Twenty-four of these bars stand 15 degrees apart round a coil inserting tool, 1,440 a year. Between neighbours, wire and slot wedges pass into the stator. Radii are from the tool axis; z is from the bars' rear ends, mm.

- Stator: seats on the bars at z 250. Bore radius 40, slot mouths 3.0 wide; behind them the slots are 5.4 wide from radius 41.7.
- Wedges arrive at z 0 in tracks 5.4 wide, radius 41.7 to 46.7.
- Housing, z 0 to 105: bore radius 52.05, with a dovetail groove for each bar, 4.84 wide at radius 51.6 and 7.24 at 56.02. A sleeve of the same bore follows to z 189 and closes the grooves.
- A sliding blade runs inside each bar: groove 7.6 wide, floor at radius 39.75, lips out to 41.
- The blades' ring, radius 41 and 10 thick, starts at z 54 and must stop after 70 of travel. Allow 250 N a bar.

Each bar is one tooth of a ring, so its flanks do the work. Neighbours stand 3.2 mm apart, just over the slot mouth, and a notch in each flank forms half of a 5.4 x 5 mm track that runs straight into the slot.

A tongue 6.4 mm wide, radius 40 to 41.2, keeps the blade within 0.6 mm of its line to either side. It is cut away from z 54 to 134, which is the ring's 10 mm plus its 70 of travel, and the shoulders left at both ends are the stops. At 250 N on about 5 mm2 they see 50 MPa.

The dovetail is 105 mm long, so the sleeve bears on its end. Beyond it the back is lowered to radius 51.6, and it tapers over the last 15 mm.

At 1,440 a year a cold-drawn section pays. It is sawn, stepped on the mill and hardened, since wire wears it. Flanks and dovetail are then ground.

Wire is dragged along the flanks and bends round the back edges, and the sharp edges that grinding leaves would scrape off its enamel. So the two long back edges beyond z 105 have a 0.5 mm radius, and the flank edges beside the tracks 0.15 mm. The front end has 0.1 mm, since the lip inside each track is only 0.4 mm thick. All are rounded and polished after grinding.

CAD program (CadQuery, mm):

```python
"""Wedge guide."""

import math
import cadquery as cq


def sin(angle):
    return math.sin(math.radians(angle))


def cos(angle):
    return math.cos(math.radians(angle))


SLOTS = 24
STEP = 360 / SLOTS
STATOR_Z = 266
BORE_R = 40
BLADE_LIP = 41
BLADE_Z = 80
BLADE_TRAVEL = 70
TRACK_IN, TRACK_OUT, TRACK_W, GUIDE_R, DOVETAIL_R = 41.7, 46.7, 5.4, 52, 56
STOP_RING_T = 10
BASE_H = 16
HOUSING_Z = 121
GUIDE_L, DOVETAIL_L, GUIDE_FOOT, GUIDE_BACK = STATOR_Z - BASE_H, HOUSING_Z - BASE_H, BLADE_LIP + 0.2, GUIDE_R - 0.4
GUIDE_RELIEF = (BLADE_Z - STOP_RING_T - BASE_H, BLADE_Z + BLADE_TRAVEL - BASE_H)
GUIDE_POINT = [(GUIDE_L - 18, GUIDE_BACK + 0.5), (GUIDE_L + 3, GUIDE_BACK - 3), (GUIDE_L + 3, GUIDE_BACK + 0.5)]


def prism(corners, height):
    """A prism through (x, y) or (x, y, radius) corners."""
    body = cq.Workplane("XY").polyline([c[:2] for c in corners]).close().extrude(height)
    for x, y, radius in (c for c in corners if len(c) > 2):
        body = body.edges(cq.selectors.NearestToPointSelector((x, y, height / 2))).fillet(radius)
    return body


def doubled(half):
    """An outline that is symmetric about y = 0, from its upper half."""
    return [*half, *[(c[0], -c[1], *c[2:]) for c in reversed(half)]]


def flank(r, gap):
    """A point on a tooth that lies along x: at r along the next slot's middle, beside a gap of that width."""
    return r * cos(STEP / 2) + gap / 2 * sin(STEP / 2), r * sin(STEP / 2) - gap / 2 * cos(STEP / 2)


dovetail = [(GUIDE_BACK, 2.4, 0.15), (DOVETAIL_R, 3.6, 0.3)]
section = [
    (BORE_R, 3.2),
    (GUIDE_FOOT, 3.2, 0.15),
    (*flank(GUIDE_FOOT + 0.1, 3.2), 0.15),
    (*flank(TRACK_IN, 3.2), 0.15),
    (*flank(TRACK_IN, TRACK_W), 0.2),
    (*flank(TRACK_OUT, TRACK_W), 0.2),
    (*flank(TRACK_OUT, 3.2), 0.15),
]

# the sleeve bears on the dovetail's end
guide = prism(doubled([*section, flank(GUIDE_R - 0.1, 3.2), *dovetail]), DOVETAIL_L)

# wire bends round the edges of the front, which are polished after grinding
back = flank((GUIDE_BACK - 1.6 * sin(STEP / 2)) / cos(STEP / 2), 3.2)
front = prism(doubled([*section, back]), GUIDE_L - DOVETAIL_L).translate((0, 0, DOVETAIL_L))
front = front.cut(cq.Workplane("ZX").polyline(GUIDE_POINT).close().extrude(6, both=True))
left, right = [cq.selectors.BoxSelector((50, s, DOVETAIL_L), (52, 6 * s, GUIDE_L)) for s in (-1, 1)]
front = front.edges(left + right).fillet(0.5)
front = front.faces(">Z").edges().fillet(0.1)
guide = guide.union(front)

# its shoulders stop the blades
guide = guide.cut(
    cq.Workplane("XY", origin=(BORE_R - 1, 0, GUIDE_RELIEF[0]))
    .box(GUIDE_FOOT - BORE_R + 1, 12, GUIDE_RELIEF[1] - GUIDE_RELIEF[0], centered=(False, True, False))
)

result = guide
```
